On the front of each hip of a walking robot, six screws lie at the bottom of a round well in a painted metal link. A cover is needed to hide them.

- The well is 15 mm deep. Its flat floor is the datum.
- The lowest 5 mm of its wall is machined to 54.3 mm diameter. Above that the wall is cast and leans out 2°, to 55.0 mm at the surface.
- The screws are M4 cap heads, 7 mm across and 4 mm high, on a radius of 20 mm.
- No screw or glue may show, and the cover must come off for service.
- It must stay in place through walking shocks, and match the painted link.
- Indoor use; 8,000 a year.

A press-in cup meets all of this without a fastener. At 8,000 a year it is moulded in PC-ABS, which takes paint and gives a little when pressed.

The skirt is 15.6 mm deep and stands on the well's floor, so the face ends 0.6 mm proud of the link. Its outside leans 2° like the cast wall, which keeps the visible gap even and also lets it leave the mould.

That gap is 0.33 mm a side: the skirt is 54.35 mm across where the well is 55.0 mm. A skirt of 54.95 mm would look tighter, but leave only 0.03 mm a side. Paint and the spread of the casting take up more, and on a 2° wall each 0.1 mm too tight holds the cup almost 3 mm high. The ribs lean only 0.2°, so that they stand out just 0.1 mm at the rim.

For service the cup is levered out. Its edge is upright and only 0.6 mm high, and no nail or blade would get under it if it were smooth all round. So the rim has a notch between two ribs, 8 mm wide, 2.5 mm inward and 4 mm down, through which a flat blade reaches under the face. The notch's sides lean 3°, as the halves of the mould shut on them. The cup is pressed in with the notch midway between two screw heads. Straight on, none shows then, but at a slant one still would. So a wall about 1 mm thick hangs from the face 1.5 mm behind the notch, and runs to the skirt on both sides of it. It ends 4.5 mm above the well's floor, which screens the heads and stays clear of them.

Only the machined foot of the well is accurate enough to grip. Eight small ribs stand about 0.6 mm proud near the skirt's end and are crushed there by roughly 0.1 mm a side. To leave the mould they run on up the skirt, so they also press on the cast wall, up to about 9 mm above the floor, and part of the grip varies with the casting.

The face is 1.8 mm thick, and the skirt thins from about that to 1.1 mm at its end. The inside stays clear of the screw heads, and the inner corner is rounded with 1.3 mm.

CAD program (build123d, mm):

```python
"""Hip ear cap."""

import math
from dataclasses import dataclass
from functools import cache
from build123d import *

YAW_X = 25
HIP_ROLL_FACE = 33
KNEE_FACE = 24.5
SHOULDER_ROLL_FACE = 24
BOSS_DRAFT = 2
BLEND = 1.3  # in the inside corners of mouldings
SHUT_OFF = 3  # of an opening's edges, along which the halves of the mould shut
NOTCH = (8, 2.5, 4)  # in a cap's rim, for a blade: wide, inward and down


@dataclass(frozen=True)
class Unit:
    """A joint unit. Its front face lies on z = 0 and its hub points along +z."""
    name: str
    d: float  # housing
    length: float
    cross: tuple  # crossed roller bearing: bore, outside, width
    ball: tuple  # rotor bearings: bore, outside, width
    hub_d: float
    hub_high: float
    bolt: float  # thread of the hub's and the housing's fixing screws
    bolt_r: float
    tang: float  # axis to each flat of a tang
    tang_pitch: float
    dowel: tuple  # in a flange hub: diameter, length
    front_bolt: float
    front_r: float
    front_count: int
    front_dowel_r: float
    flat: float  # axis to each flat of the housing
    flat_at: float
    flat_pitch: float
    side_dowel: tuple  # of a flank housing: diameter, length, how far it stands out
    ledge: tuple  # of a crown housing: axis to its dowel, half its thickness, length of the dowel
    gear_d: float
    gear_pitch_d: float
    gear_widths: tuple  # first and second stage
    second_ratio: float
    pin: float
    nut: tuple  # ring nut of the output bearing: outside, width
    stator: tuple  # outside, bore
    tube: float
    tube_wall: float
    wall: float  # of the link, where the unit's face bears on it
    ear_well: float  # recess for the hub's screws in the driven link
    cable: float
    rear_r: float  # of the three threads in the rear cover
    socket: tuple  # length and width of both bus sockets
    plug_back: float  # height of the plug's body, in which the cores are crimped
    rows: tuple  # y of the socket for the harness that comes, and for the one that goes on
    contacts: tuple  # of a socket: place and hole
    terminal: tuple  # the stator's pins: radius of their circle, diameter, window in the rear cover
    board_screws: tuple

    r = property(lambda s: s.d / 2)
    cross_back = property(lambda s: -LIP - s.cross[2])
    hub_back = property(lambda s: s.cross_back - s.nut[1])
    second_back = property(lambda s: s.hub_back - END_PLAY - s.gear_widths[1])
    first_front = property(lambda s: s.second_back - END_PLAY - CARRIER)
    plate_front = property(lambda s: s.first_front - s.gear_widths[0] - END_PLAY)
    boss_back = property(lambda s: s.plate_front - BEARING_SPAN)
    stack_front = property(lambda s: STACK + 10.4 - s.length)
    board_back = property(lambda s: COVER_FLOOR + PAD - s.length)
    magnet_back = property(lambda s: s.board_back + BOARD + 2)
    board_d = property(lambda s: s.stator[0] - 2)
    nose_d = property(lambda s: min(s.tube + 2.5, s.ball[0] - 0.7))  # under the first sun
    seat_d = property(lambda s: s.ball[0] + 4)  # of the rotor on its shaft
    pole_r = property(lambda s: s.stator[1] / 2 - AIR_GAP - ROTOR_RIM / 2)  # of the rotor's encoder ring
    lugs = property(lambda s: circle_of(s.cross[1] / 2 - LUG[0] / 2 - 0.2, 6))
    pin_r = property(lambda s: round(planet_sizes(s, s.second_ratio)[2], 1))
    pins = property(lambda s: circle_of(s.pin_r, 3, 60))
    phase_pins = property(lambda s: [(*polar(s.terminal[0], a), s.terminal[1]) for a in PHASES])
    sensor_pins = property(lambda s: [(*at, SENSOR_PIN) for at in pair((0, 0), WINDING_SENSOR, s.terminal[0], 2)])
    rear_bolts = property(lambda s: circle_of(s.rear_r, 3, 30))
    window = property(lambda s: (s.socket[0] + 4, s.rows[0] - s.rows[1] + s.socket[1] + 1))  # round both sockets and their latches
    dowel_at = property(lambda s: s.flat_at + 1)  # of a crown housing
    hub_bolts = property(lambda s: circle_of(s.bolt_r, 6, 30))
    front_bolts = property(lambda s: circle_of(s.front_r, s.front_count, 180 / s.front_count))


LIP = 1.5
END_PLAY = 0.2
CARRIER = 2
AIR_GAP = 0.5
ROTOR_RIM = 4.2
LUG = (6, 6)
BEARING_SPAN = 15
STACK = 20
COVER_FLOOR = 4.5
PAD = 0.3
BOARD = 1.6
PHASES = (210, 270, 330)
WINDING_SENSOR = 150
SENSOR_PIN = 0.5
LARGE = Unit("Large", d=80, length=64, cross=(50, 66, 8), ball=(12, 21, 5), hub_d=54, hub_high=9, bolt=4, bolt_r=20, tang=20, tang_pitch=15, dowel=(5, 12),
             front_bolt=3, front_r=36, front_count=8, front_dowel_r=36.5, flat=38.5, flat_at=20, flat_pitch=13, side_dowel=(6, 10, 3.5), ledge=(35, 10, 32),
             gear_d=62, gear_pitch_d=54, gear_widths=(4.5, 8), second_ratio=5, pin=6, nut=(57, 5), stator=(75, 55), tube=9, tube_wall=0.4, wall=3.5, ear_well=54, cable=5, rear_r=18,
             socket=(20, 7), plug_back=4.5, rows=(21, 13), contacts=((-6.5, 3), (-0.5, 3), (4.5, 0.8), (7, 0.8)), terminal=(32.5, 1.8, 7), board_screws=((29, 6), (-29, 6), (11, -19)))
SMALL = Unit("Small", d=54, length=55, cross=(30, 41, 5), ball=(10, 19, 5), hub_d=33, hub_high=8, bolt=3, bolt_r=11.5, tang=10, tang_pitch=11, dowel=(3, 10),
             front_bolt=2.5, front_r=23.3, front_count=4, front_dowel_r=23.7, flat=25.5, flat_at=18, flat_pitch=10, side_dowel=(6, 10, 3.8), ledge=(22.7, 8, 26),
             gear_d=38, gear_pitch_d=33, gear_widths=(3, 5), second_ratio=4.5, pin=4, nut=(35, 3.5), stator=(50, 35), tube=6, tube_wall=0.3, wall=2.5, ear_well=36, cable=4, rear_r=15.5,
             socket=(15, 5.6), plug_back=3.2, rows=(17, 10.5), contacts=((-5.2, 2), (-0.6, 2), (3.2, 0.8), (5.4, 0.8)), terminal=(21, 1.1, 5), board_screws=((18.5, 4.5), (-18.5, 4.5)))
HIP_EAR = (43, 36, 13)  # radius, height, edge
KNEE_EAR = (39.5, 45, 10)
SHOULDER_EAR = (28, 41, 8)


def tan(degrees):
    return math.tan(math.radians(degrees))


def polar(r, degrees, at=(0, 0)):
    return at[0] + r * math.cos(math.radians(degrees)), at[1] + r * math.sin(math.radians(degrees))


def circle_of(r, count, first=0, at=(0, 0)):
    return [polar(r, first + 360 * k / count, at) for k in range(count)]


def pair(at, degrees, along, pitch):
    """Two points, pitch apart, across the line that leaves at in that direction."""
    return [polar(pitch / 2, degrees + turn, polar(along, degrees, at)) for turn in (90, -90)]


def planet_sizes(unit, ratio):
    """Pitch diameters of sun and planet, and the radius that the planets run on."""
    sun = unit.gear_pitch_d / (ratio - 1)
    return sun, (unit.gear_pitch_d - sun) / 2, (unit.gear_pitch_d + sun) / 4


def spun(outline, plane=Plane.XY):
    """The outline (r, z), turned about the plane's z."""
    return Solid.revolve(Face(Wire.make_polygon([(r, 0, z) for r, z in outline])), 360, Axis.Z).moved(plane.location)


def turn_outline(outline, mode=Mode.ADD):
    """Sketches the outline (r, z) and revolves it into the part that is being built."""
    revolve(Face(Wire.make_polygon([(r, 0, z) for r, z in outline])), Axis.Z, mode=mode)


EAR_CAPS = {"Hip": (LARGE, YAW_X + HIP_EAR[1] - HIP_ROLL_FACE), "Knee": (LARGE, KNEE_EAR[1] - KNEE_FACE), "Arm": (SMALL, SHOULDER_EAR[1] - SHOULDER_ROLL_FACE)}  # height of the ear above the unit


def ear_cap_depth(kind):
    u, top = EAR_CAPS[kind]
    return top - u.hub_high - u.bolt + 0.6


def block(x0, x1, wide, z0, z1, draft):
    """A drafted block astride the x axis: from z0 to z1 its sides and its end at x0 close in."""
    return Solid.make_loft([Wire.make_rect(x1 - x0 - g, wide - 2 * g, Plane(((x0 + x1 + g) / 2, 0, z))) for z, g in ((z0, 0), (z1, (z1 - z0) * tan(draft)))], ruled=True)


@cache
def make_ear_cap(kind):
    """Hides the screws of a hub; eight crush ribs grip the milled foot of its well, and a blade lifts it by a notch. Its face lies on z = 0, and z runs into the well, whose floor is at the skirt's end."""
    deep, tip = ear_cap_depth(kind), EAR_CAPS[kind][0].ear_well / 2 - 0.35  # clear of the cast wall and its paint
    notch, low = tip + deep * tan(BOSS_DRAFT) - NOTCH[1], deep - EAR_CAPS[kind][0].bolt - 0.5  # back of the notch; end of its screen, above the screw heads
    with BuildPart() as cap:
        turn_outline([(0, 0), (tip + deep * tan(BOSS_DRAFT), 0), (tip, deep), (tip - 1.1, deep), (tip - 1.1 - deep * tan(1), 1.8), (0, 1.8)])
        fillet(cap.edges().filter_by(GeomType.CIRCLE).group_by(Axis.Z)[1], BLEND)
        rib = spun([(0, 0), (0.6 + deep * tan(0.2), 0), (0.6, deep - 1), (0.2, deep - 0.1), (0, deep - 0.1)])
        with PolarLocations(tip + 0.02, 8, 22.5):
            add(rib)
        pocket = block(notch - 1.5, tip, NOTCH[0] + 2, 0, deep, -0.5)  # room for the blade's tip, in front of the screen
        add(block(notch - 2.7, tip - 1.2, NOTCH[0] + 4.4, 1, low, 0.5).cut(pocket))
        add(block(notch, tip + 2, NOTCH[0], 0, NOTCH[2], SHUT_OFF), mode=Mode.SUBTRACT)
    return cap.part


result = make_ear_cap('Hip')
```
